Under the thin deck of a ceiling fan, a cross member must bring the weight of motor and wheel to the housing's side rails.

Datum is the deck's flat underside on the motor axis, x across the housing.
- Supports: M5 screws at (±250, ±65), driven from below through this part and the deck.
- Load: 5 kg on four rubber mounts, whose M4 studs come through at (±70, ±70) and take locknuts from below.
- Two tongues of the motor's carrier, 2.28 x 14 in section, hang at x ±88 to 6 below the datum. They need 2 of play all round.
- The fan turns at up to 1350 rpm (22.5 Hz); the member's own bounce with this load should lie above 45 Hz.
- Room: 525 wide in x, 50 deep.
- Weight counts, since the unit is lifted by hand. 1,500 are needed yearly.

Stiffness over the 500 mm span decides this part. A flat strip, 170 mm wide and 2.28 mm thick, would sag about 11 mm under 49 N. With both long edges folded down by 30 mm the second moment of area rises from 168 to about 29,700 mm⁴. The sag falls to 0.06 mm, which puts the bounce near 60 Hz.

I use 5052 aluminium, 2.28 mm thick, at about 0.7 kg. The channel is 520 mm long, 10 mm past the screws at each end.

The width of 170 mm keeps the folds clear of the mounts' locknuts at y ±70, so a socket fits over them. The back lies flat against the deck and the folds point down into the free room.

The tongues pass through slots of 6.3 x 18 mm. The stud holes are 4.5 mm and the screw holes 5.5 mm. Everything is punched flat, then folded twice.

The model, in CadQuery:

```python
"""Motor beam."""

import cadquery as cq

HEAVY = 2.28
M4_CLEAR = 4.5
M5_CLEAR = 5.5
BUFFER_PITCH = 140
SNUB_W = 14
SNUB_X = 88
SNUB_PLAY = 2
DECK_W = 520
BEAM_W = 170
BEAM_LEG = 30
DECK_SCREW_X, BEAM_SCREW_Y = 250, 65


def channel(length, width, leg, t):
    """Along x; its back lies on z = 0 and its legs point down."""
    base = cq.Workplane("XY", origin=(0, 0, -leg))
    outside = (
        base.box(length, width, leg, centered=(True, True, False))
        .edges("|X and >Z")
        .fillet(2 * t)
    )
    inside = (
        base.box(length, width - 2 * t, leg - t, centered=(True, True, False))
        .edges("|X and >Z")
        .fillet(t)
    )
    return outside.cut(inside)


def carrier_holes(part):
    return (
        part.faces(">Z")
        .workplane(origin=(0, 0, 0))
        .rarray(BUFFER_PITCH, BUFFER_PITCH, 2, 2)
        .hole(M4_CLEAR)
        .faces(">Z")
        .workplane(origin=(0, 0, 0))
        .rarray(2 * SNUB_X, 1, 2, 1)
        .rect(round(HEAVY + 2 * SNUB_PLAY, 1), SNUB_W + 2 * SNUB_PLAY)
        .cutThruAll()
    )


beam = carrier_holes(channel(DECK_W, BEAM_W, BEAM_LEG, HEAVY))
beam = (
    beam.faces(">Z")
    .workplane(origin=(0, 0, 0))
    .rarray(2 * DECK_SCREW_X, 2 * BEAM_SCREW_Y, 2, 2)
    .hole(M5_CLEAR)
)

result = beam
```
